Four power transistors hold a flash lamp's current steady. They need a common cooler that stands on a sheet-metal chassis in a ventilated cabinet.

Datum: middle of the chassis screws.

- Chassis: four M4 screws, 136 (x) by 110 mm (y), driven from above.
- Transistors: insulated bases of 38 x 25 mm, side by side along y at 28 mm pitch. Each has two M4 screws 30 mm apart in x. The row may lie up to 10 mm off centre in x.
- Each transistor sheds up to 22 J in 30 ms, once every 3 s.
- Room: x from -77 to 90, y from -87 to 90; the transistors' seat at most 50 mm above the chassis.
- 150 a year.

The heat comes in bursts: 4 x 22 = 88 J a flash, 29 W on average. Mass takes the burst and fins take the average. The sink weighs 0.8 kg and stores about 700 J/K, so one flash warms it by 0.13 K. The steady rise is to be measured.

A constant section suits this, so it is a 6063 extrusion sawn to 150 mm. An 8 mm plate on top spreads the heat. Seven fins, 3 mm thick at 16 mm pitch, hang from it and end 3 mm above the chassis. Two 4 mm side walls carry the load down to feet that take the chassis screws from above.

The transistors' face is skimmed flat after sawing, then tapped through the plate. With the row centred, its screws would stand at x = ±15 and run into the fins at ±16. Shifted by 8 mm they come out at -7 and 23, between fins.

CAD program (CadQuery, mm):

```python
"""Heat sink."""

import cadquery as cq

CLEAR = {3: 3.4, 4: 4.5, 5: 5.5, 6: 6.6, 8: 9}
SINK = (120, 150, 40)
SINK_FINS = (16, 7)
SINK_SCREWS = (136, 110)
SINK_BASE, SINK_WALL, FIN_T, SINK_ROUND = 8, 4, 3, 1
MOSFETS, MOSFET_X, MOSFET_PITCH = 4, 8, 28  # their screws fall between the fins
EAR = 8
MOSFET_HOLES = 30

width, length, height = SINK


def bars(z, w, h, pitch=1, count=1):
    """A row of bars along the sink, with their undersides at z."""
    return (
        cq.Workplane("XZ", origin=(0, 0, z + h / 2))
        .rarray(pitch, 1, count, 1)
        .rect(w, h)
        .extrude(length / 2, both=True)
    )


# The extruded section
sink = (
    bars(height - SINK_BASE, width, SINK_BASE)
    .union(bars(3, FIN_T, height - 3, *SINK_FINS))
    .union(bars(0, SINK_WALL, height, width - SINK_WALL, 2))
    .union(bars(0, 2 * EAR, SINK_WALL, width + 2 * EAR, 2))
)
sink = sink.edges("|Y").filter(lambda e: e.Center().z < height - 1).fillet(SINK_ROUND)

sink = (
    sink.copyWorkplane(cq.Workplane("XY", origin=(0, 0, SINK_WALL)))
    .rarray(*SINK_SCREWS, 2, 2)
    .hole(CLEAR[4], SINK_WALL)
)
sink = (
    sink.copyWorkplane(cq.Workplane("XY", origin=(MOSFET_X, 0, height)))
    .rarray(MOSFET_HOLES, MOSFET_PITCH, 2, MOSFETS)
    .hole(4, SINK_BASE)
)

result = sink
```
